Eight of these uprights hold two horizontal plates of an indoor delivery robot 148 mm apart, and 2,400 are needed a year. Each stands between a 5 mm lower plate and a 4 mm upper plate, both with a 6.6 mm hole on the upright's axis, and carries up to 400 N downward when cargo sits off centre. On some of them electronics shelves and circuit boards fasten against flat faces 10 mm either side of the axis, with M3 and M4 screws at 48, 67, 104 and 122 mm above the lower plate; these heights may still change, and one pattern should serve every position.

The faces 10 mm either side of the axis call for a 20 mm square, and movable fixing heights call for a slot along its length. Standard 20 x 20 slotted profile in 6063-T6 gives both, so the part is sawn to 148 mm and tapped.

All four sides have a 6.2 mm slot between 1.8 mm lips. Slot nuts slide to any height, and the pillar can be fitted any way round.

The profile's 5 mm core hole is already the tapping size for M6. Each end is threaded 15 mm deep, so a 16 mm screw through either plate engages 11 or 12 mm without reaching the end of the thread. The slot floors lie 3.9 mm from the axis, which leaves 0.9 mm of metal outside the thread at its thinnest.

At the threaded ends about 165 mm² remains, so 400 N gives 2.4 MPa. Strength does not decide the section; the fixings do.

CAD program (build123d, mm):

```python
"""Pillar."""

from math import radians, sin, tan
from build123d import *

def whole(*half):
    """An outline from its half on +x."""
    return [*half, *((-p[0], *p[1:]) for p in reversed(half) if p[0])]


tap_drill = {3: 2.5, 4: 3.3, 5: 4.2, 6: 5, 8: 6.8}
base_z = 43
base_t = 5
base_top = base_z + base_t
middle_z = 196
pillar_w = 20
slot_w, slot_lip = 6.2, 1.8


def outline(*corners):
    """A face through corners (x, y) or (x, y, radius)."""
    spots, ends, edges = [Vector(c[0], c[1]) for c in corners], [], []
    for i, (corner, p) in enumerate(zip(corners, spots)):
        r = corner[2] if len(corner) > 2 else 0
        back, on = (spots[i - 1] - p).normalized(), (spots[(i + 1) % len(spots)] - p).normalized()
        half = radians(back.get_angle(on)) / 2
        ends.append((p + back * (r / tan(half)), p + on * (r / tan(half))))
        if r:
            edges.append(Edge.make_three_point_arc(ends[i][0], p + (back + on).normalized() * (r / sin(half) - r), ends[i][1]))
    edges += [Edge.make_line(ends[i - 1][1], ends[i][0]) for i in range(len(ends)) if (ends[i - 1][1] - ends[i][0]).length > 1e-6]
    face = Face(Wire(edges))
    return face if face.normal_at().Z > 0 else -face


def turned(*corners):
    """A half section (r, z) for a revolve about z."""
    return Plane.XZ * outline(*corners)


def bore(d, depth, mouths, along=(0, 0, -1), point=False, sink=0):
    """Holes in the part being built, with a drill's point and a 90 degree countersink of diameter sink if asked for."""
    corners = [(0, 0), *([(sink / 2, 0), (d / 2, (sink - d) / 2)] if sink else [(d / 2, 0)]), (d / 2, depth), (0, depth + 0.3 * d * point)]
    tool = Solid.revolve(turned(*corners), 360, Axis.Z)
    add([Plane(mouth, z_dir=along) * tool for mouth in mouths], mode=Mode.SUBTRACT)


def pillar_section():
    half = pillar_w / 2
    slot = outline(*whole((2.8, 3.9), (5.5, 6.6), (5.5, half - slot_lip), (slot_w / 2, half - slot_lip), (slot_w / 2, half + 1)))
    with BuildSketch() as section:
        RectangleRounded(pillar_w, pillar_w, 1.5)
        add([Rot(0, 0, a) * slot for a in range(0, 360, 90)], mode=Mode.SUBTRACT)
        Circle(tap_drill[6] / 2, mode=Mode.SUBTRACT)
    return section.sketch.face()


pillar_length, pillar_thread = middle_z - base_top, 15

with BuildPart() as pillar:
    extrude(pillar_section(), pillar_length)
    bore(6, pillar_thread, [(0, 0, pillar_length)])
    bore(6, pillar_thread, [(0, 0, 0)], (0, 0, 1))

result = pillar.part
```
